The user closes our micrometer with a small knob that slips at a set torque and drives firmly when he opens it. You design the knob.

It turns on a fixed stem; distances run back from the stem's 7.8 mm collar. First comes a hub 6 mm across, up to 3.5 mm, then a pin of 3.95 mm, up to 8.5 mm. There a screw head 4.7 mm across and 1.4 mm high keeps the knob on, without clamping it.

A sprung plunger stands out of the hub 1.8 mm behind the collar. Its nose is 1.5 mm across with an edge rounded to 0.35 mm. It reaches 3.7 mm from the axis with 2.1 N behind it. Pushed in to 3.1 mm, it gives 3.2 N, and that is where the knob should slip. The teeth are greased and click several times in each of 250,000 measurements. Fingers are oily; the case allows 15 mm across. Make it for 4,000 tools a year.

The teeth go inside the knob, around the hub, where they are covered and hold their grease. A recess 3.5 mm deep is open at the front, so the teeth can be milled from that end. Its tooth tips lie on 6.2 mm, which pushes the plunger in to 3.1 mm.

Each of the six gaps has two different sides. The gentle one, at 28 degrees, bears on the plunger's rounded edge and slips. The steep one meets the nose's straight side and drives. The root is cut away to about 4.1 mm from the axis, so the nose rests on the flank and not on the floor.

A 4 mm bore runs on the pin. The screw head sits 0.7 mm deep in a 5 mm recess, and 0.2 mm of end play keeps the knob free. Outside it is 10 mm across and 9 mm long, with a diamond knurl.

Case-hardened 16MnCr5 gives hard teeth on a tough core, with about 0.7 mm of wall outside the roots. At the front edge, though, a 0.8 mm chamfer like the rear one would leave only 0.08 mm outside them, which hardens right through and chips. The front chamfer is therefore 0.3 mm, which leaves 0.58 mm. The case is held to 0.2 mm, so that behind the front face at least 0.18 mm of core is left between the two skins.

The model, in FreeCAD:

```python
"""Ratchet knob. X runs back from its front face, which lies 0.1 mm behind the stem's collar in the middle of the end play."""

from math import cos, hypot, pi, radians, sin, tan

import FreeCAD as App
import Part
from FreeCAD import Vector

RUN = 0.03
KNOB_KNURL = (26, 1.2, 0.18)
KNURL_ROOT = 0.1  # width of a groove's floor
KNOB_D, KNOB_L, KNOB_CHAMFER = 10, 9, 0.8
FRONT_CHAMFER = 0.3  # small, as the tooth roots lie close inside it
HUB_L = 3.5
KNOB_BORE = 4
HEAD_SEAT = (5, 0.7)
TEETH, TOOTH_TIP_D, TOOTH_SPAN, FLANK_ANGLE = 6, 6.2, 42, 28
ROOT_AT, ROOT_R = 3.5, 0.62  # the root's round lies beyond the plunger's side
PLUNGER_REACH = 3.7
PLUNGER_NOSE_D = 1.5
PLUNGER_EDGE = 0.35

ORIGIN, X_AXIS = Vector(0, 0, 0), Vector(1, 0, 0)


def band(x0, x1, d, front=0, rear=0):
    """One diameter of a profile, with a chamfer at either end."""
    r = d / 2
    return ([(x0, r - front)] if front else []) + [(x0 + abs(front), r), (x1 - abs(rear), r)] + ([(x1, r - rear)] if rear else [])


def polygon_face(points):
    return Part.Face(Part.makePolygon(points + points[:1]))


def section(outside, inside):
    """The half section between an outer and an inner profile."""
    return polygon_face([Vector(x, y, 0) for x, y in inside + outside[::-1]])


def polar(r, angle):
    return r * cos(radians(angle)), r * sin(radians(angle))


KNOB = band(0, KNOB_L, KNOB_D, FRONT_CHAMFER, KNOB_CHAMFER)
KNOB_INSIDE = band(0, KNOB_L - HEAD_SEAT[1], KNOB_BORE) + band(KNOB_L - HEAD_SEAT[1], KNOB_L, HEAD_SEAT[0])


def knurl_tooth(a, b, z, height, taper):
    """A diamond with half diagonals a and b at z, narrowing upwards."""
    scale = 1 - height * tan(radians(taper)) * hypot(a, b) / (a * b)
    corners = [(a, 0), (0, b), (-a, 0), (0, -b)]
    base = [Vector(x, y, z) for x, y in corners]
    top = [Vector(x * scale, y * scale, z + height) for x, y in corners]
    sides = [polygon_face([base[i - 1], base[i], top[i], top[i - 1]]) for i in range(4)]
    return Part.makeSolid(Part.makeShell([polygon_face(base), polygon_face(top)] + sides))


def knurled(blank, d, x0, x1, starts, pitch, depth):
    """The blank with a diamond knurl from x0 to x1: staggered rows of teeth on a sunken band, trimmed to its chamfers."""
    root, trim = d / 2 - depth, blank.translated(Vector(0, 0, -0.01))
    a, b = (pitch - KNURL_ROOT) / 2, (2 * pi * root / starts - KNURL_ROOT) / 2
    tooth = knurl_tooth(a, b, root - 0.08, depth + 0.05, 30)
    rows = [
        tooth.translated(Vector(x0 + k * pitch / 2, 0, 0)).common(trim).Solids[0]
        for k in range(1, int(2 * (x1 - x0) / pitch))
    ]
    teeth = [
        row.rotated(ORIGIN, X_AXIS, 360 / starts * (j + k / 2))
        for k, row in enumerate(rows)
        for j in range(starts)
    ]
    corners = [Vector(-x1, *polar(root, 90 + i * 360 / starts)) for i in range(starts)]
    core = polygon_face(corners).extrude(Vector(3 * x1, 0, 0))
    return blank.common(core).multiFuse(teeth).removeSplitter()


def tooth_gap():
    """One gap of the ratchet. The plunger's nose lies between a steep flank that drives and a gentle one that slips, clear of the root."""
    normal, steep = polar(PLUNGER_EDGE, FLANK_ANGLE), -PLUNGER_NOSE_D / 2 - RUN / 2
    rest = Vector(0, PLUNGER_REACH - PLUNGER_EDGE + normal[0], PLUNGER_NOSE_D / 2 - PLUNGER_EDGE + normal[1])
    lead = Vector(0, *polar(ROOT_R, FLANK_ANGLE - 90))
    tip = Vector(0, *polar(TOOTH_TIP_D / 2, TOOTH_SPAN))
    start = rest + lead
    # the arc leaves the straight flank at a tangent, so its middle lies on the bisector of tangent and chord
    chord = tip - rest
    bisector = chord * (1 / chord.Length) - lead * (1 / ROOT_R)
    middle = rest + bisector * (chord.Length / bisector.Length**2)
    outline = Part.Wire([
        Part.LineSegment(start, rest).toShape(),
        Part.Arc(rest, middle, tip).toShape(),
        Part.LineSegment(tip, Vector(0, 1, tip.z)).toShape(),
        Part.LineSegment(Vector(0, 1, tip.z), Vector(0, 1, steep)).toShape(),
        Part.LineSegment(Vector(0, 1, steep), Vector(0, ROOT_AT, steep)).toShape(),
        Part.LineSegment(Vector(0, ROOT_AT, steep), start).toShape(),
    ])
    flanks = Part.Face(outline).extrude(Vector(HUB_L, 0, 0))
    return flanks.fuse(Part.makeCylinder(ROOT_R, HUB_L, Vector(0, ROOT_AT, steep + ROOT_R), X_AXIS))


gap = tooth_gap()
ratchet = Part.makeCylinder(TOOTH_TIP_D / 2, HUB_L, ORIGIN, X_AXIS)
for i in range(TEETH):
    ratchet = ratchet.fuse(gap.rotated(ORIGIN, X_AXIS, -90 + i * 360 / TEETH))
ratchet = ratchet.removeSplitter()

knob = section(KNOB, KNOB_INSIDE).revolve(ORIGIN, X_AXIS, 360).cut(ratchet).removeSplitter()

result = knurled(knob, KNOB_D, 0, KNOB_L, *KNOB_KNURL)
Part.show(result)
```
